- Moves the piston of a dosing drive. It travels without turning, while a motor's rotor turns round it as a nut.
- Datum: the screw's lower end, at home position.
- Rotor: tapped M2 × 0.4, from 21 to 33.5 mm above the datum. The screw travels 16.5 mm up and 3.5 mm down from home.
- Lower end: sits in a plastic slider that keeps it from turning. The slider has a 2.95 mm seat, 2 mm deep, under a 1 mm shoulder with a 2.3 mm hole. A magnet lies flat against the screw's end.
- Upper end: carries a sensor flag with a blind hole 4.5 mm deep. The flag's lower edge must stand at 45 mm.
- Loads: 6.2 N either way and 2.3 N·mm.
- Greased, indoors; 20,000 a year.

Stress is no issue: 6.2 N on the thread's 1.8 mm² core is 3.4 MPa. The real tasks are a clean thread and a grip on the slider, at low cost. Wire of 304 stainless is headed, knurled and thread-rolled, so almost nothing is cut away.

The head is 3 mm across and 2 mm high. Its knurl presses into the 2.95 mm seat and passes on the torque: 2.3 / 1.5 = 1.5 N at its rim. Pulling up, the head bears on the slider's shoulder; pushing down, its flat end bears straight on the magnet. The press fit therefore carries no thrust.

Length is 45 + 4.5 = 49.5 mm, which puts the flag's edge at its height when the hole bottoms. The rotor uses the stretch from 4.5 to 37 mm, and the thread runs from 3 mm to the top, so the flag also grips on it. A 0.3 mm chamfer starts both.

The model, in build123d:

```python
"""Lead screw."""

from build123d import *

LEAD_D = 2
LEAD_L = 49.5
LEAD_HEAD = 3
SLIDER_H = 3


def spin(*profile, mode=Mode.ADD):
    """Revolves an outline of (r, z) about Z."""
    return revolve(Face(Wire.make_polygon([(r, 0, z) for r, z in profile])), Axis.Z, mode=mode)


r, head = LEAD_D / 2, LEAD_HEAD / 2
with BuildPart() as screw:
    spin((0, 0), (head - 0.2, 0), (head, 0.2), (head, SLIDER_H - 1.2), (head - 0.2, SLIDER_H - 1), (r, SLIDER_H - 1), (r, LEAD_L - 0.3), (r - 0.3, LEAD_L), (0, LEAD_L))

result = screw.part
```
